The cab of a model tractor has a small unglazed window behind its door. This part trims it on the outside and borders the cut edge of the wall.

Positions are in mm, rearward and up from the lower front screw.

- Wall: 1.5 mm sheet with 2.4 mm holes at (0, 0), (20.6, 9.7) and (0, 33.5).
- Its opening has corners at (-0.2, 0), (20.8, 0), (20.8, 18), (16.1, 33.8) and (-0.2, 33.8), but keeps sheet within 3.3 mm of each screw's centre.
- M2 x 5 cap screws, with heads 3.8 mm in diameter and 2 mm high, take nuts 1.6 mm high inside the cab. No head may stand proud.
- A panel screw's head, 5.5 mm across, is centred at (28.5, -2).
- The door opening ends at -11.5.
- Loads are handling only.
- One per vehicle, 200 a year.

Flush screw heads set the thickness. A head is 2 mm high and needs metal under it, so I use 3 mm 6061 plate with counterbores 4.2 mm wide and 2 mm deep. That leaves a 1 mm land. With the 1.5 mm wall the screw clamps 2.5 mm, and its last 2.5 mm takes the whole nut.

The frame is cut by laser, which follows the sloping rear edge at no extra cost. The counterbores are added afterwards on the outer face, so this frame fits one side of the cab only.

The inner outline repeats the wall's opening, including a lug of 3.3 mm radius round each screw. Each counterbore keeps 1.2 mm of metal round it, and the rim elsewhere can stay slim, 3 to 3.5 mm.

The rear edge at 23.9 mm stays nearly 2 mm clear of the panel screw's head. The outer corners are rounded, with 8 mm at the bend in the rear edge.

The part in build123d (millimetres):

```python
"""Quarter frame left. x is rearward and y up; the brief's datum, the lower front screw, is at (91.5, 137). The face z = 0 lies on the wall."""

from build123d import *

STANDING = (Align.CENTER, Align.CENTER, Align.MIN)
CLEAR = {2: 2.4, 2.5: 2.9, 3: 3.4, 4: 4.5}
FRAME_T, FRAME_LUG, FRAME_BORE = 3, 3.3, (4.2, 2)
QUARTER_FRAME = dict(outline=[(88, 133.5, 3), (115.4, 133.5, 2), (115.4, 155, 8), (109.8, 174, 2), (88, 174, 3)], screws=[(91.5, 137), (112.1, 146.7), (91.5, 170.5)],
                     window=[(91.3, 137), (112.3, 137), (112.3, 155), (107.6, 170.8), (91.3, 170.8)])


def shape(corners):
    """A face from corners (x, y) or (x, y, radius)."""
    with BuildSketch() as face:
        with BuildLine():
            Polyline(*[c[:2] for c in corners], close=True)
        make_face()
        for x, y, radius in (c for c in corners if len(c) == 3):
            fillet(face.vertices().sort_by_distance((x, y, 0))[0], radius)
    face = face.face()
    return face if face.normal_at().Z > 0 else -face


def wall(plane, face, thickness, mode=Mode.ADD):
    extrude(plane * face, amount=thickness, dir=plane.z_dir, mode=mode)


def holes(plane, points, d, depth):
    with Locations(plane), Locations(*points):
        Cylinder(d / 2, depth, align=STANDING, mode=Mode.SUBTRACT)


def at_z(z):
    return Plane.XY.offset(z)


def window(frame):
    """A frame's opening, with a lug round each screw."""
    with BuildSketch() as opening:
        add(shape(frame["window"]))
        with Locations(*frame["screws"]):
            Circle(FRAME_LUG, mode=Mode.SUBTRACT)
        fillet(opening.vertices(), 0.6)
    return opening.face()


frame = QUARTER_FRAME
outside = 1

with BuildPart() as piece:
    wall(Plane.XY, shape(frame["outline"]), FRAME_T)
    wall(Plane.XY, window(frame), FRAME_T, Mode.SUBTRACT)
    holes(Plane.XY, frame["screws"], CLEAR[2], FRAME_T)
    holes(at_z(FRAME_T - FRAME_BORE[1] if outside > 0 else 0), frame["screws"], *FRAME_BORE)

result = piece.part
```
